An electric cylinder shifts a heavy beam sideways, then holds it still while another drive shakes it. Two of these parts, side by side, carry the pin of the cylinder's eye.

Datum: the pin's axis; x along the push, z up.
- They stand on a steel pad at z = -255, 240 mm long in x and 350 mm wide.
- The eye is 31.8 mm wide with a 38 mm outer radius. The gap for it is 32 mm. From 60 mm off the pin's axis, towards -x, the eye is followed by the cylinder's ram, 70 mm in diameter.
- Pin: 29.98 mm, with a shoulder 82 mm long that spans both parts and the gap. Its head is 45 mm across.
- The pair takes 106 kN along x, in either direction, shared equally.
- Play at the pin must be a few hundredths of a millimetre, as the load reverses.
- Two a year, indoors.

Each lug takes 53 kN, 255 mm above its foot, so it is a short cantilever. The pin's shoulder fixes the thickness: (82 - 32) / 2 = 25 mm. S355 plate welds to the pad and can be laser cut. The bores of both lugs are finished to 30.02 mm in one setting after welding, which would pull them out of line, for 0.04 mm of play.

The foot is 210 mm long, which leaves 15 mm of pad at each end for the weld. There the stress is 53,000 x 255 / (25 x 210² / 6) = 74 N/mm². The sides taper to 84 mm at the top, 45 mm above the pin. Bending falls off at nearly the same rate as the section, so the lower part works evenly. The taper also keeps the sides 2 mm clear of the ram's end.

At the pin the bearing pressure is 53,000 / (30 x 25) = 71 N/mm². The top corners are rounded to 36 mm.

The model, in build123d:

```python
"""Drive lug. Two of them stand on the crossbeam and take the offset cylinder's eye. Drawn lying flat: the origin is on the pin's axis, which runs along z, and y is up"""

from build123d import *

GIRDER = (200, 300, 10, 20)
SPINE = (400, 250, 10, 20)
GANTRY_TOP = 4460
GIRDER_Z = GANTRY_TOP - GIRDER[1] / 2
DRIVE_PAD_T = 25
UNDER_Z = 3760
UNDER_T = 20
DECK_TOP = UNDER_Z + UNDER_T
PIVOT_D = 30
PIVOT_LUG_T = 25

with BuildPart() as piece:
    foot = DECK_TOP + SPINE[1] + DRIVE_PAD_T - GIRDER_Z
    with BuildSketch() as outline:
        Polygon((-105, foot), (105, foot), (42, 45), (-42, 45), align=None)
        fillet(outline.vertices().group_by(Axis.Y)[-1], 36)
    extrude(amount=PIVOT_LUG_T)
    Hole(PIVOT_D / 2 + 0.01)

result = piece.part
```
